The belt on a 19-tooth H pulley could climb off its free end, and this part prevents that. It sits against the tooth ends, which reach 75.4 mm diameter, on a 65 mm spigot whose lip is rolled over it and can close on 1.5 mm of thickness. The back of the belt stands at about 79.5 mm diameter and may touch the part lightly at up to 1,500 rpm. Oil mist surrounds it, nothing limits its outside, and the yearly need is 150.

A light guiding load and one even thickness suit sheet metal: DC01, 1.5 mm, zinc plated. At this volume a press tool would not pay, so the rim of a flat ring is flared over a mandrel.

The hole is 65.3 mm, which slips over the spigot and still leaves metal for the rolled lip to hold. The ring is flat up to 76 mm, just past the tooth tips, so it seats fully on the tooth ends. From there the rim leans away from the belt by 15 degrees, and a belt that wanders is led back instead of meeting an edge. At 84 mm outside it stands about 2 mm above the belt's back.

CAD program (build123d, mm):

```python
"""Pulley flange. Z points away from the belt."""

from math import cos, radians, sin, tan
from build123d import *

FLANGE_D, FLANGE_BORE, FLANGE_T, FLANGE_FLAT_D, FLANGE_FLARE = 84, 65.3, 1.5, 76, 15
FLARE = radians(FLANGE_FLARE)
RISE = (FLANGE_D - FLANGE_FLAT_D) / 2 * tan(FLARE)
FLANGE_HOLLOW = [(FLANGE_BORE, FLANGE_T), (FLANGE_FLAT_D - 2 * FLANGE_T * tan(FLARE / 2), FLANGE_T),
                 (FLANGE_D - 2 * FLANGE_T * sin(FLARE), RISE + FLANGE_T * cos(FLARE))]


def half_section(outside, bore=None):
    """The face to revolve: between an outside and a bore, or the axis."""
    bore = bore or [(0, outside[0][1]), (0, outside[-1][1])]
    return Face(Wire.make_polygon([(d / 2, 0, z) for d, z in outside + bore[::-1]]))


with BuildPart() as part:
    revolve(half_section([(FLANGE_BORE, 0), (FLANGE_FLAT_D, 0), (FLANGE_D, RISE)], FLANGE_HOLLOW))

result = part.part
```
